- A cross rail that carries welding fixtures inside a turning frame.
- Datum: the middle of the rail's length, top face.
- Ends: welded between two frame sides of 70 mm square tube, 774 mm apart, flush with them above and below.
- On top: three fixture plates, 160 mm wide and 12 mm thick, each held by two M8 × 20 screws on this rail. The screws lie on the centreline at −360, −260, −5, 95, 260 and 360 mm.
- Load: half of 250 kg of work and 27 kg of plates, 1.4 kN, up, down or sideways as the frame turns over.
- Current: the plates pass the welding current, up to 350 A, into this rail through its top face.
- Fixtures are changed with each new job, from above only.
- Number: 480 a year.

Changing fixtures from above rules out nuts, so the threads must be in the rail. An M8 × 20 screw reaches 8 mm past the plate. A tube with a 4 mm wall would hold it by three turns, which soon strip when jobs change. I take 70 mm square tube in S235 with an 8 mm wall: six turns, and the screw's whole length is used.

Strength then comes free. Even with all 1.4 kN in the middle, the rail bends with 0.27 kN m, about 9 MPa at a screw hole, and sags less than 0.1 mm.

The tube is sawn square to 774 mm and welded between the sides. Its height matches theirs, so the plates lie level with the frame's face. The outer plates reach 3 mm past the end joints, so the welds on top are ground flush. The six holes are drilled and tapped in a jig, in the top wall only. The rail is painted after welding, with the threads and the top face under the plates masked: paint there would block the welding current.

The part in build123d (millimetres):

```python
"""Frame rail. Its length runs along y; the origin is the middle of the tube, 35 mm below the brief's datum on the top face."""

from types import SimpleNamespace as Sizes
from build123d import *

def corners(width, height):
    return [(i * width / 2, j * height / 2) for i in (-1, 1) for j in (-1, 1)]


def facing(way, x=0, y=0, z=0):
    """The plane through a point that looks along an axis."""
    return Plane((x, y, z), (0, 1, 0) if "X" in way else (1, 0, 0), [int(way[0] + "1") * (way[1] == a) for a in "XYZ"])


TUBE = 70
RAIL_WALL = 8
FRAME_WIDTH = 914
RAIL_Y = (-490, 230)
FIXTURE = Sizes(width=160, length=790, thick=12, m=8, locator=45, clamp=-40, step=40, rows=16)
FIXTURE_X = (-310, -45, 310)
FIXTURE_SCREWS = corners(100, RAIL_Y[1] - RAIL_Y[0])
ADD = Mode.ADD
CUT = Mode.SUBTRACT
XY, MIDDLE = Plane.XY, [(0, 0)]


def spots(plane, points):
    return [plane.location * Pos(x, y) for x, y in points]


def rod(plane, d, z0, z1, points=MIDDLE, mode=ADD):
    with Locations(*spots(plane.offset((z0 + z1) / 2), points)):
        Cylinder(d / 2, abs(z1 - z0), mode=mode)


def drilled(plane, d, depth, points=MIDDLE):
    rod(plane, d, 0, -depth, points, CUT)


def outline(points, radius=0):
    with BuildSketch(mode=Mode.PRIVATE) as shape:
        area = sum(a[0] * b[1] - b[0] * a[1] for a, b in zip(points, points[1:] + points[:1]))
        Polygon(*(points if area > 0 else points[::-1]), align=None)
        if radius:
            fillet(shape.vertices(), radius)
    return shape.sketch.face()


def oblong(width, height, radius=0, x=0, y=0):
    return outline([(x + i * width / 2, y + j * height / 2) for i, j in ((-1, -1), (1, -1), (1, 1), (-1, 1))], radius)


def prism(shape, z0, z1, plane=XY, mode=ADD, taper=0):
    """An outline at z0, drawn to z1."""
    face = plane.offset(z0) * (shape if (shape.normal_at().Z > 0) == (z1 > z0) else -shape)
    extrude(face, abs(z1 - z0), taper=taper, mode=mode)


def box_tube(side, wall, length):
    """Square tube along y, about its middle."""
    prism(oblong(side, side, 2 * wall), -length / 2, length / 2, Plane.XZ)
    prism(oblong(side - 2 * wall, side - 2 * wall, wall), -length / 2, length / 2, Plane.XZ, CUT)


RAIL_HOLES = [(0, -x - dx) for x in FIXTURE_X for dx in sorted({p[0] for p in FIXTURE_SCREWS})]

with BuildPart() as rail:
    box_tube(TUBE, RAIL_WALL, FRAME_WIDTH - 2 * TUBE)
    drilled(facing("+Z", z=TUBE / 2), FIXTURE.m, RAIL_WALL, RAIL_HOLES)

result = rail.part
```
